This part closes the upper end of a drone motor's shaft and keeps the rotor from dropping out when the aircraft stands still.

- Below it lies the inner ring of a 6901 bearing, 12 mm bore and 15.8 mm outside. The shaft's end is 0.5 mm below the ring's face.
- An M4 button-head screw, head 7.6 mm across and 2.2 mm high, goes through its middle into the shaft and pulls with about 1 kN.
- A fixed lid lies 5.4 mm above the ring's face. Nothing that turns may touch it, or the bearing's seal.
- Damp cooling air passes; 240 a year.

A plain disc does it: 15 mm across, 2 mm thick, with a 4.5 mm hole. At 15 mm it overlaps the inner ring by 1.5 mm all round and stops short of the seal. Because the shaft ends lower, the disc presses on the ring and not on the shaft.

The thickness lies between two limits. Disc and screw head together stand 4.2 mm high and leave 1.2 mm under the lid. The screw also tries to dish the disc. With 1 kN acting about 3.75 mm inside the ring's contact, the section sees roughly 170 MPa, which 303 stainless bears. At 1 mm thick it would be four times as much.

Stainless also suits the damp air. The disc is turned from bar and parted off, then tumbled, so no burr can find its way into the bearing.

CAD program (FreeCAD, mm):

```python
"""Retainer."""

import FreeCAD as App
import Part
from FreeCAD import Vector

CLEAR = {3: 3.4, 4: 4.5, 5: 5.5, 6: 6.6}
UP = Vector(0, 0, 1)


def rod(diameter, start, way, length):
    return Part.makeCylinder(diameter / 2, length, start, way)


def tube(diameter, wall, length):
    outer = rod(diameter, Vector(0, 0, 0), UP, length)
    return outer.cut(rod(diameter - 2 * wall, Vector(0, 0, 0), UP, length))


RETAINER_D = 15
RETAINER_T = 2

retainer = tube(RETAINER_D, (RETAINER_D - CLEAR[4]) / 2, RETAINER_T)

result = retainer
Part.show(result)
```
